- Backs the 3 mm plastic transom of a 54 kg boat, where lifting eyes and electrical fittings go through.
- Datum: centre line at the transom's top edge; y to port, distances measured down the transom.
- All of these sit 43 mm down: M8 lifting eyes at y = ±108; an M16 pump outlet at y = 138; a battery switch with a 38 mm body at y = 62, held by four 3.5 mm screws on a 44 mm square; an M16 charging socket at y = -62.
- The charging socket's thread is 26 mm long and must also pass the skin, a 2 mm washer and an 8 mm nut.
- A drain on the centre line, 95 mm down, has a nut 28 mm across its corners that bears on the bare skin.
- Load: half the boat's weight, 265 N, on one eye.
- Damp and salt. Yearly need: 20.

All the fittings but the drain sit in one row, so one strip can back them all and spread the pull of an eye over the width of the transom.

The charging socket sets the thickness: 26 mm of thread less 3 of skin, 2 of washer and 8 of nut leaves 13 mm. I take 12 mm marine plywood. It also gives the switch's screws wood to bite in, which the skin cannot.

The strip is 316 mm long and 70 mm high, centred on the row. That leaves 15.5 mm above and below the 39 mm hole for the switch, and 11.75 mm outside the pump outlet's. Its lower edge lies 78 mm down, 3 mm clear of the drain's nut.

It is routed in one go with all its holes, including 2.6 mm pilots for the switch, and bonded to the skin.

The pump outlet's hole is 16.5 mm, like the charging socket's. A 16 mm hole would leave its M16 thread no play through skin and strip together; this one leaves 0.5 mm. I ask the hull's designer to open the skin's hole for the outlet from 16 to 16.5 mm too.

The part in OpenSCAD (millimetres):

```openscad
// Transom pad. From the brief's datum, x runs to port, y up the transom and z inboard; the face at z = -12 is bonded to the skin.

$fn = 96;

SIDES = [1, -1];  // port, starboard
PILOT = 2.6;
PLY = 12;
PAD_HALF = 158;
PAD_TOP = 8;
PAD_HIGH = 70;
FITTINGS_DOWN = 43;
EYE_Y = 108;
OUTLET_Y = 138;
EYE_HOLE = 8.5;
OUTLET_D = 16.5;  // the outlet's M16 thread has 0.5 of play
ISOLATOR_Y = 62;
ISOLATOR_D = 38;
ISOLATOR_SCREWS = 44;
GLAND_HOLE = 16.5;
PAD_CORNER = 12;
eps = 0.1;

module hole(x, y, d) {
    translate([x, y, -PLY - eps])
        cylinder(d = d, h = PLY + 2 * eps);
}

// Two lifting eyes, the pump's outlet, the isolator and the charging socket: place to port, diameter.
module transom_holes() {
    row = [
        [EYE_Y, EYE_HOLE],
        [-EYE_Y, EYE_HOLE],
        [OUTLET_Y, OUTLET_D],
        [ISOLATOR_Y, ISOLATOR_D + 1],
        [-ISOLATOR_Y, GLAND_HOLE]
    ];
    for (fitting = row)
        hole(fitting[0], -FITTINGS_DOWN, fitting[1]);
}

module isolator_screws() {
    for (i = SIDES, j = SIDES)
        hole(ISOLATOR_Y + i * ISOLATOR_SCREWS / 2,
             j * ISOLATOR_SCREWS / 2 - FITTINGS_DOWN,
             PILOT);
}

module pad_outline() {
    translate([0, -PAD_TOP - PAD_HIGH / 2])
        offset(r = PAD_CORNER)
            square([2 * (PAD_HALF - PAD_CORNER), PAD_HIGH - 2 * PAD_CORNER], center = true);
}

difference() {
    translate([0, 0, -PLY])
        linear_extrude(height = PLY)
            pad_outline();
    transom_holes();
    isolator_screws();
}
```
